In a robot joint this part lines up bearing, gear and motor on one axis and encloses the gear's grease. Count along the axis from the back face of the output bearing, whose outer ring is 135 mm in diameter and lies before that face. A flexing steel cup, 101.3 mm in diameter, turns from 0 to 28.6 mm. A fixed toothed ring of 135 mm follows up to 45.6, then a 135 mm flange up to 50.6, then a motor housing that starts with a 135 mm spigot 2 mm long. Twelve M6 screws on a 120 mm circle clamp the whole stack, 14 kN each; the joint peaks at 617 N m. One of the two joints in each robot turns inside a 143 mm bore. Grease must not reach the screws. 120 a year.

Four neighbours share one diameter, so a single sleeve can centre them all. I turn it from 6061-T6 tube: 140 mm outside, which leaves 1.5 mm to the surrounding bore, and 56.1 mm long.

Its bore of 135.04 mm reaches 4 mm over the bearing and, at the other end, over toothed ring and flange and 1.5 mm onto the motor's spigot. Between 0 and 28.6 mm a thick ring fills the space, with a 104.5 mm hole that leaves 1.6 mm round the cup. This ring sets the gear's distance and carries the clamping force.

Twelve 6.6 mm holes pass through it. Friction holds 12 × 14 kN × 0.15 × 0.06 m = 1,500 N m, more than twice the peak, so the screws are not sheared.

A groove in each face of the thick ring, 106.4 to 110.6 mm in diameter and 1.15 mm deep, takes a 1.5 mm O-ring. Both lie inside the screw circle, with 1.4 mm of metal to the holes, and keep the grease in.

The part in CadQuery (millimetres):

```python
"""Large gear housing. The output bearing's back face, from which the brief counts, lies at z = 34; z runs toward the motor."""

import cadquery as cq

CLEAR = {2.5: 2.9, 3: 3.4, 4: 4.5, 5: 5.5, 6: 6.6, 8: 9, 10: 11}
FIT = 0.02
LEAD_IN = 0.4
O_RING_GROOVE = {1: (1.5, 0.75), 1.5: (2.1, 1.15)}  # by the cord: width and depth, which squeeze it by a quarter and leave a quarter of the groove free
STACK_SCREWS = 12

od, pcd, screw = 135, 120, 6
spline_w, cup_l = 17, 28.6
bearing_w, sensor_t = 20, 14
flange_t = 5
cavity, o_ring = 104.5, (107, 1.5)

# The levels along the axis
sleeve = od + 5
z_cup = sensor_t + bearing_w
z_spline = z_cup + cup_l
z_flange = z_spline + spline_w
z_housing = z_flange + flange_t

# A sleeve that centres output bearing, circular spline, front flange and motor housing.
front, back, pilot = z_cup - 4, z_housing + 1.5, od / 2 + FIT
housing = (
    cq.Workplane("XY", origin=(0, 0, front))
    .circle(sleeve / 2)
    .circle(cavity / 2)
    .extrude(back - front)
    .faces("<Z")
    .workplane()
    .circle(pilot)
    .cutBlind(-(z_cup - front))
    .faces(">Z")
    .workplane()
    .circle(pilot)
    .cutBlind(-(back - z_spline))
    .faces("<Z or >Z")
    .edges()
    .chamfer(LEAD_IN)
)

# The O-rings' groove lies between the grease and the stack screws: its inner and outer diameter, and its depth.
inside, cord = o_ring
width, depth = O_RING_GROOVE[cord]
inner, outer = inside + cord - width, inside + cord + width

# It runs from the face at z into the part, upward or downward.
for z, way in ((z_cup, 1), (z_spline, -1)):
    groove = (
        cq.Workplane("XY", origin=(0, 0, z))
        .circle(outer / 2)
        .circle(inner / 2)
        .extrude(way * depth)
    )
    housing = housing.cut(groove)

screw_holes = (
    cq.Workplane("XY", origin=(0, 0, z_cup))
    .polarArray(pcd / 2, 0, 360, STACK_SCREWS)
    .circle(CLEAR[screw] / 2)
    .extrude(z_spline - z_cup)
)

result = housing.cut(screw_holes)
```
